A gearmotor closes two gripper jaws through this piece. It drives two facing racks and also turns a gear wheel that reports position.

Measure z from the motor's mounting face. The shaft is 4 mm across with a flat at 3.5, and ends at z = 18. Both brass racks have module 0.5 teeth, 20 degree pressure angle, pitch lines 5 mm from the axis, from z = 15.55 to 19.45. They are laid in from above after this piece is in place. The sensor's wheel, 3 mm thick with a 6 H7 bore, sits from z = 7.4 to 10.4 and must never slip.

Above z = 10.8 the housing leaves a 12 mm bore. A plate from z = 19.5 to 22 has a 6 mm hole, which may steady the piece only when one rack takes the load alone. A hex key can reach in from the side at z = 13.

Torque is 0.35 N m, 35 N per rack, at 25 rpm, greased. 100 pieces a year.

Everything here must run true to one bore, so bore, wheel seat, gear blank and journal are turned in one chucking from 303 bar, and the teeth are then hobbed. Stainless runs well on brass racks.

The pitch lines fix 20 teeth of module 0.5. With about 3 mm of full tooth in mesh, the root sees 35 / (3 x 0.5 x 0.32) = 73 MPa. When one rack takes the load alone, 70 N make it 146 MPa, which 303 still carries.

From the motor outward come the wheel's seat, a hub of 8.6 mm, 4 mm of teeth and a 5.8 mm journal. The seat is 6.025 mm, so the wheel is a press fit in any H7 bore and butts against the hub.

The bore is 10.6 mm deep and steps down to 3.5 mm. The shaft's end meets that step and sets the height. An M2.5 set screw in the hub, at the key's height, bears on the flat.

The upper ends of the teeth are bevelled 0.5 mm, so the racks find their mesh from above. The journal has 0.1 mm of radial room, so it normally runs free.

The part in FreeCAD (millimetres):

```python
"""Pinion. From the motor outward: the sensor wheel's seat, the hub with its set screw, the teeth and the journal.

Here z = 0 is the free end of the wheel's seat, 7.4 mm from the motor's mounting face.
"""

import math
import FreeCAD as App
import Part
from FreeCAD import Vector

SCREW = 2.5
LEAD_IN = 0.3
MODULE, PRESSURE_ANGLE, BACKLASH, TOOTH_LEAD_IN = 0.5, 20, 0.03, 0.5
PINION_TEETH = 20
TOOTH_PITCH = math.pi * MODULE
SHAFT_D = 4
SHAFT_STOP = 3.5
GEAR_FACE = 3
WHEEL_BORE = 6
WHEEL_OVER = 0.025
PINION_HUB_D, PINION_HUB_L, PINION_FACE, PINION_BORE_DEPTH, PINION_SCREW_H = 8.6, 4.8, 4, 10.6, 5.6
JOURNAL_D = 5.8
JOURNAL_L = 2.5
Z_AXIS = Vector(0, 0, 1)


def seat_hole(d, depth):
    """A hole with a lead-in chamfer."""
    hole = Part.makeCylinder(d / 2, depth)
    return hole.fuse(Part.makeCone(d / 2 + LEAD_IN, d / 2, LEAD_IN))


def gear_outline(teeth):
    """An involute spur gear with a tooth on +x."""
    pitch_r, alpha = MODULE * teeth / 2, math.radians(PRESSURE_ANGLE)
    base_r, tip_r, root_r = pitch_r * math.cos(alpha), pitch_r + MODULE, pitch_r - 1.25 * MODULE

    def flank(r, side, flare=0):
        roll = math.acos(min(base_r / r, 1))
        half = (TOOTH_PITCH / 2 - BACKLASH) / (2 * pitch_r) + math.tan(alpha) - alpha - math.tan(roll) + roll + flare / r
        return Vector(r * math.cos(half), side * r * math.sin(half), 0)

    form_r, blend = max(base_r, root_r + 0.4 * MODULE), 0.3 * MODULE
    foot = flank(root_r, -1, blend)
    next_foot = App.Rotation(Z_AXIS, 360 / teeth).multVec(foot)
    mid_gap = Vector(root_r * math.cos(math.pi / teeth), root_r * math.sin(math.pi / teeth), 0)
    arcs = [
        (foot, flank(root_r + 0.5 * blend, -1, 0.35 * blend), flank(form_r, -1)),
        (flank(form_r, -1), flank(pitch_r, -1), flank(tip_r, -1)),
        (flank(tip_r, -1), Vector(tip_r, 0, 0), flank(tip_r, 1)),
        (flank(tip_r, 1), flank(pitch_r, 1), flank(form_r, 1)),
        (flank(form_r, 1), flank(root_r + 0.5 * blend, 1, 0.35 * blend), flank(root_r, 1, blend)),
        (flank(root_r, 1, blend), mid_gap, next_foot),
    ]
    tooth = [Part.Arc(*points).toShape() for points in arcs]
    edges = [e.rotated(Vector(), Z_AXIS, 360 * i / teeth) for i in range(teeth) for e in tooth]
    return Part.Face(Part.Wire(edges))


def tooth_lead_in(teeth, z, way):
    """Bevels the ends of a gear's teeth at height z; way is 1 on its upper face and -1 on its lower one."""
    tip_r, size = MODULE * (teeth + 2) / 2, TOOTH_LEAD_IN
    a = Vector(tip_r - 2 * size, 0, z + way * size)
    b = Vector(tip_r + size, 0, z - 2 * way * size)
    c = Vector(tip_r + size, 0, z + way * size)
    bevel = Part.Face(Part.makePolygon([a, b, c, a]))
    return bevel.revolve(Vector(), Z_AXIS, 360)


def shaft_seat(part, depth, screw_h, hub_d):
    """A bore from z = 0 up to the step that stops the shaft, and a tapped hole toward +x for the screw on its flat."""
    part = part.cut(Part.makeCylinder(SHAFT_STOP / 2, part.BoundBox.ZMax + 2, Vector(0, 0, -1)))
    part = part.cut(seat_hole(SHAFT_D, depth))
    return part.cut(Part.makeCylinder(SCREW / 2, hub_d, Vector(0, 0, screw_h), Vector(1, 0, 0)))


foot = GEAR_FACE + PINION_HUB_L
top = foot + PINION_FACE + JOURNAL_L

seat = Part.makeCylinder((WHEEL_BORE + WHEEL_OVER) / 2, GEAR_FACE)
hub = Part.makeCylinder(PINION_HUB_D / 2, PINION_HUB_L, Vector(0, 0, GEAR_FACE))
gear = gear_outline(PINION_TEETH).translated(Vector(0, 0, foot)).extrude(Vector(0, 0, PINION_FACE))
gear = gear.cut(tooth_lead_in(PINION_TEETH, foot + PINION_FACE, 1))
journal = Part.makeCylinder(JOURNAL_D / 2, JOURNAL_L, Vector(0, 0, foot + PINION_FACE))
pinion = seat.multiFuse([hub, gear, journal]).removeSplitter()

ends = [e for e in pinion.Edges if min(abs(e.CenterOfMass.z), abs(e.CenterOfMass.z - top)) < 1e-4]
pinion = pinion.makeChamfer(LEAD_IN, ends)
pinion = shaft_seat(pinion, PINION_BORE_DEPTH, PINION_SCREW_H, PINION_HUB_D)

result = pinion.removeSplitter()
Part.show(result)
```
